- Closes the cupboard of a nursery chest; it swings on two bought soft-closing cup hinges at its right edge.
- Datum: lower right corner of the opening, seen from the front.
- The opening is 380 wide, between a corner post and the drawer fronts. Those fronts, 15 thick, run from 0 to 750 high, and the door lines up with them.
- Gap wanted at each side: 3.
- The chest's top lies at 710, and a lip must rise above it here.
- Hinges at heights 122 and 628. Each has a cup of 35, 11.5 deep, its rim 3 from the door's edge, and two screws 3.5 x 12, 48 apart and 6 further in than the cup's centre.
- Opens to 105 degrees. Small children about, so nothing should stick out.
- Damp wiping. 1,500 a year.

No handle is the starting point. The door runs up to 750 mm, 40 mm above the chest's top, so a hand can take it by its upper edge. The same 40 mm makes the lip.

The size follows from the opening: 374 x 750 mm, with 3 mm at each side. It is 15 mm thick, to lie flush with the drawer fronts. That is also about the least the hinges allow, since the cup bore is 12 mm deep and leaves 3 mm under the show face.

MDF suits it: routed, bored from behind and lacquered all over, with edges eased to 1 mm for the hand. It weighs 0.374 x 0.75 x 0.015 x 750 = 3.2 kg, little for two hinges 506 mm apart.

The bores of 35 mm lie 20.5 mm from the edge. Screw pilots are 2.5 mm wide and stop about 3 mm short of the front.

The part in CadQuery (millimetres):

```python
"""Door. The origin is its middle, with x to the right as seen from the front, y to the back and z up.

The lower right corner of the opening lies at x = 190, z = -375. LEG_H and HINGE_Z count from the floor, 120 below that corner.
"""

import cadquery as cq

WIDTH = 1280
HEIGHT = 870
THIN = 15
EASE = 1  # radius on the edges of lacquered boards
POST = 66
LEG_H = 120
FRONT_W = 765
SIDE_GAP = 3
X_OUT = WIDTH / 2
X_POST = X_OUT - POST
X_DOOR = -X_POST + FRONT_W + 2 * SIDE_GAP  # the shut door's free edge
BODY_H = HEIGHT - LEG_H
FITTING_SCREW_LENGTH, FITTING_SCREW_PILOT = 12, 2.5
TIP_ROOM = 1  # under the tips of the screws
STEEL = 1.2  # plate of the hinge's cup, under the screw heads
DOOR_W = X_POST - SIDE_GAP - X_DOOR
HINGE_IN = 122
CUP_D, CUP_EDGE, CUP_SCREWS, CUP_SCREW_OFF = 35, 3, 48, 6
CUP_DEPTH = 12
POLE_X, POLE_Y = 8.5, 6  # the hinge's links are taken as one pivot, this far inside the door's outer corner
HINGE_Z = (LEG_H + HINGE_IN, HEIGHT - HINGE_IN)
CUP_X, CUP_Y = POLE_X - CUP_EDGE - CUP_D / 2, THIN - POLE_Y  # from the pivot, with the door shut
HANDS = -1, 1
DOOR_AT = cq.Vector(POLE_X - DOOR_W / 2, THIN / 2 - POLE_Y, LEG_H + BODY_H / 2)

# Local x runs along z and local y along x, with the normal out of the door's back
DOOR_SCREWS = [(z + s * CUP_SCREWS / 2, CUP_X - CUP_SCREW_OFF) for z in HINGE_Z for s in HANDS]
pivot = cq.Workplane("ZX", origin=(-DOOR_AT.x, -DOOR_AT.y, -DOOR_AT.z))


def eased_board(length, width, height):
    return cq.Workplane("XY").box(length, width, height).edges().fillet(EASE)


door = (
    eased_board(DOOR_W, THIN, BODY_H)
    .copyWorkplane(pivot.workplane(offset=CUP_Y))
    .pushPoints([(z, CUP_X) for z in HINGE_Z])
    .hole(CUP_D, CUP_DEPTH)
    .copyWorkplane(pivot.workplane(offset=CUP_Y + STEEL))
    .pushPoints(DOOR_SCREWS)
    .hole(FITTING_SCREW_PILOT, FITTING_SCREW_LENGTH + TIP_ROOM)
)

result = door
```
